- Upper bearing for the upright shaft on which a robot hand's thumb swings.
- Shaft journal: 4.5 mm, hardened steel.
- Housing: an aluminium block, to be bored to suit. Measured down from its top face, the block is solid for 2.2 mm. Below that a toothed wheel turns with the shaft.
- Sideways, an opening for a worm begins 3.5 mm from the shaft's axis.
- A bracket arm sweeps 0.15 mm above the block's top face.
- Radial load: 460 N, when the thumb holds 50 N at its pad. Movement: 88 degrees, back and forth, at about 83 degrees a second.
- Greased once, not sealed.
- 300 a year.

Slow swinging under a high load, with very little room, suits a thin plain bush. It is turned from phosphor bronze, which runs well on a hardened shaft with grease.

The wheel allows 2.2 mm of height, so the bush is 2.1 mm long and stays 0.1 mm clear of it. The pressure is 460 / (4.5 × 2.1) = 49 MPa, acceptable for short, slow movements.

The outside is 5.5 mm nominal. That leaves 3.5 − 2.75 = 0.75 mm of aluminium toward the worm's opening, and a thicker bush would thin this wall. It is made 0.02 mm oversize for a press fit, with a short taper at the end that goes in first.

A flange 6.1 mm across and 0.4 mm thick sets the depth, so the bush can't be pressed through onto the wheel. Sunk in a counterbore, it ends flush and the bracket's arm passes over it. The bore is turned to 4.53 mm, 0.03 mm over the journal. The press fit closes it by about 0.013 mm, which leaves some 0.017 mm of running play, enough for a greased shaft that swings slowly. If the shaft binds, the bore is reamed in place.

The model, in CadQuery:

```python
"""Swing bush."""

import cadquery as cq

PRESS, RUN = 0.02, 0.03                 # interference, and play in the bore before the bush is pressed in
LEAD_IN = 0.3
BUSH_TAPER = 0.1
BUSH_FLANGE = 0.6
BUSH_FLANGE_T = 0.4
SWING_BUSH = (4.5, 5.5, 2.1)


def bush_profile(outside, length, flanged=False, grip=PRESS):
    """The outside of a bush, from the tapered end that goes in first."""
    r, flange, under = (outside + grip) / 2, (outside + BUSH_FLANGE) / 2, length - BUSH_FLANGE_T
    return [(r - BUSH_TAPER, 0), (r, LEAD_IN), *([(r, under), (flange, under), (flange, length)] if flanged else [(r, length)])]


def bush(bore, outside, length, **fit):
    inside = (bore + RUN) / 2
    return (
        cq.Workplane("XZ")
        .polyline([(inside, 0), *bush_profile(outside, length, **fit), (inside, length)])
        .close()
        .revolve(360, (0, 0, 0), (0, 1, 0))
    )


result = bush(*SWING_BUSH, flanged=True)
```
